The pilot's camera in a drone's nose hangs between two brackets. This is the right one. Crews fly into things, so it must also shield the lens: a knock from ahead puts 24 N on it.

The origin is on a spacer's axis at the lower deck's face, x outboard, y forward, z up, in mm.
- The spacer is 5 in diameter and 25 high, from deck to deck. The bracket is pushed down over it, with no screws.
- The lower deck, 2 thick, has a slot 4.4 x 2.2 centred at (1, 18), long side forward.
- The camera turns on an M2 screw along x at y = 16, z = 12.5. A washer on the camera's side bears on the bracket at x = 0; the case's side is at x = −0.5.
- The flat back of the case is 6 behind the pivot. The lens reaches 15.4 from the pivot.
- The upper deck, 2 thick, is notched for the lens from y = 16 forward, inboard of x = −1.5. A horn on each side of the notch reaches y = 28.
- Tilt is 0 to 45°, nose up, with a stop at each end.
- 200 a year.

The bracket is mostly a cheek, 2 mm thick, that fills the 25 mm from deck to deck. Its front edge is an arc of 17 mm radius about the pivot, so it stands at least 1.6 mm ahead of the lens at any tilt, up to the upper deck. At 45° the lens's top edge rises 1.9 mm above the cheek, into the deck's notch, and there the horns guard it. A curved window between rim and pivot leads a blow round the camera's screw and into the decks.

Two rings, 5 mm high, sit on the spacer at the decks. Ribs in the bore, 4.85 mm apart, grip the 5 mm spacer. Below the pivot a tenon of 4 x 2 mm stands 1.8 mm deep in the deck's slot, so the cheek can't swing.

A ridge on the inner face stands 2 mm proud behind the camera. Its lower part is upright and meets the case's back at 0°. Its upper part slopes and meets it at 45°.

Sintered PA12 gives the ridge, rings and tenon in one tough piece that stays stiff beside the camera.

The part in FreeCAD (millimetres):

```python
"""Right camera bracket."""

import math
import FreeCAD as App
import Part
from FreeCAD import Vector

BELLY = 33
DECK_T = 2
BAY = 25
FLOOR_Z = BELLY + DECK_T
M2_PRINTED = 2.4
LEAD_IN = 0.3
ROW_X = 10
NOSE_Y = 52
STANDOFF_D = 6
SLIM_D = 5  # this bracket's standoff, the spacer of the brief
SLEEVE_PLAY, GRIP = 0.3, 0.15
GRIP_L, GRIP_RAMP, GRIP_ARC = 4, 1, 30
CAMERA_BACK = 6
CAMERA_Y, CAMERA_Z = 68, FLOOR_Z + BAY / 2
CAMERA_TILT_MAX = 45
CHEEK_X, CHEEK_T, CHEEK_R, STOP_W, STOP_H = 10, 2, 17, 2, 16.5
CHEEK_WINDOW_R, CHEEK_WINDOW_W, CHEEK_WINDOW_ARC = 9.2, 7, 70  # leads a blow round the camera's screw
EYE_D, EYE_H = 7.8, 5  # two rings on the standoff, one at each deck
TENON_Y = 70
TENON_L = 4
TENON_H = 1.8


def revolved(points, angle):
    """A closed profile of (radius, z) points, turned about the z axis from the xz plane."""
    wire = Part.makePolygon([Vector(x, 0, z) for x, z in points + points[:1]])
    return Part.Face(wire).revolve(Vector(0, 0, 0), Vector(0, 0, 1), angle)


def sleeve_bore(height, standoff=STANDOFF_D):
    """The bore of a ring or sleeve: a lead-in at each end, and two ribs, fore and aft, that grip the standoff; a long sleeve has them at both ends."""
    r, crest, length = (standoff + SLEEVE_PLAY) / 2, (standoff - GRIP) / 2, min(height, GRIP_L)
    rib = revolved([(r + 2 * LEAD_IN, 0), (r + 2 * LEAD_IN, length), (r + LEAD_IN / 2, length), (crest, length - GRIP_RAMP), (crest, GRIP_RAMP), (r + LEAD_IN / 2, 0)], GRIP_ARC)
    bore = revolved([(0, 0), (r + LEAD_IN, 0), (r, LEAD_IN), (r, height - LEAD_IN), (r + LEAD_IN, height), (0, height)], 360)
    for z in (0, height - length) if height > 2 * length else (0,):
        for angle in (90 - GRIP_ARC / 2, 270 - GRIP_ARC / 2):
            bore = bore.cut(rib.rotated(Vector(0, 0, 0), Vector(0, 0, 1), angle).translated(Vector(0, 0, z)))
    return bore


def polar(centre, radius, angle):
    """The point at a radius and an angle round a centre, in the yz plane."""
    a = math.radians(angle)
    return centre + Vector(0, radius * math.cos(a), radius * math.sin(a))


side = 1

pivot_y, pivot_z, face = CAMERA_Y - NOSE_Y, CAMERA_Z - FLOOR_Z, CHEEK_X - ROW_X
ridge_y = pivot_y - CAMERA_BACK
ridge_z = pivot_z - CAMERA_BACK * math.tan(math.radians(CAMERA_TILT_MAX / 2))
ridge_top = ridge_y - (STOP_H - ridge_z) * math.tan(math.radians(CAMERA_TILT_MAX))
pivot = Vector(face, pivot_y, pivot_z)

# cheek: straight at the decks, round at the front
round_y = pivot_y + math.sqrt(CHEEK_R**2 - (BAY / 2) ** 2)
low, high = Vector(face, round_y, 0), Vector(face, round_y, BAY)
outline = Part.makePolygon([high, Vector(face, 0, BAY), Vector(face, 0, 0), low])
front = Part.Arc(low, polar(pivot, CHEEK_R, 0), high).toShape()
cheek = Part.Face(Part.Wire(outline.Edges + [front])).extrude(Vector(CHEEK_T, 0, 0))

# window: an arc slot with round ends
half = CHEEK_WINDOW_ARC / 2
inner, outer = CHEEK_WINDOW_R - CHEEK_WINDOW_W / 2, CHEEK_WINDOW_R + CHEEK_WINDOW_W / 2
top_end = polar(polar(pivot, CHEEK_WINDOW_R, half), CHEEK_WINDOW_W / 2, half + 90)
bottom_end = polar(polar(pivot, CHEEK_WINDOW_R, -half), CHEEK_WINDOW_W / 2, -half - 90)
bow = Part.Wire([
    Part.Arc(polar(pivot, outer, -half), polar(pivot, outer, 0), polar(pivot, outer, half)).toShape(),
    Part.Arc(polar(pivot, outer, half), top_end, polar(pivot, inner, half)).toShape(),
    Part.Arc(polar(pivot, inner, half), polar(pivot, inner, 0), polar(pivot, inner, -half)).toShape(),
    Part.Arc(polar(pivot, inner, -half), bottom_end, polar(pivot, outer, -half)).toShape(),
])
cheek = cheek.cut(Part.Face(bow).extrude(Vector(CHEEK_T, 0, 0)))
cheek = cheek.cut(Part.makeCylinder(M2_PRINTED / 2, CHEEK_T, pivot, Vector(1, 0, 0)))

# stop
points = [(ridge_y - STOP_W, 0), (ridge_y, 0), (ridge_y, ridge_z), (ridge_top, STOP_H), (ridge_top, STOP_H - 1.5 * STOP_W), (ridge_y - STOP_W, ridge_z - STOP_W / 2)]
stop = Part.Face(Part.makePolygon([Vector(face, y, z) for y, z in points + points[:1]])).extrude(Vector(-STOP_W, 0, 0))

# tenon
tenon_y, straight = TENON_Y - NOSE_Y, (TENON_L - CHEEK_T) / 2
a, b = Vector(face, tenon_y - straight, 0), Vector(face + CHEEK_T, tenon_y - straight, 0)
c, d = Vector(face + CHEEK_T, tenon_y + straight, 0), Vector(face, tenon_y + straight, 0)
slot = Part.Wire([
    Part.Arc(a, Vector(face + CHEEK_T / 2, tenon_y - TENON_L / 2, 0), b).toShape(),
    Part.LineSegment(b, c).toShape(),
    Part.Arc(c, Vector(face + CHEEK_T / 2, tenon_y + TENON_L / 2, 0), d).toShape(),
    Part.LineSegment(d, a).toShape(),
])
tenon = Part.Face(slot).extrude(Vector(0, 0, -TENON_H))
tenon = tenon.makeChamfer(LEAD_IN, [e for e in tenon.Edges if e.CenterOfMass.z < -TENON_H + 0.01])

eyes = [Part.makeCylinder(EYE_D / 2, EYE_H, Vector(0, 0, z)) for z in (0, BAY - EYE_H)]

bracket = cheek.multiFuse([stop, tenon] + eyes).removeSplitter()
bracket = bracket.cut(sleeve_bore(BAY, SLIM_D)).removeSplitter()
if side < 0:
    bracket = bracket.mirror(Vector(0, 0, 0), Vector(1, 0, 0))

result = bracket
Part.show(result)
```
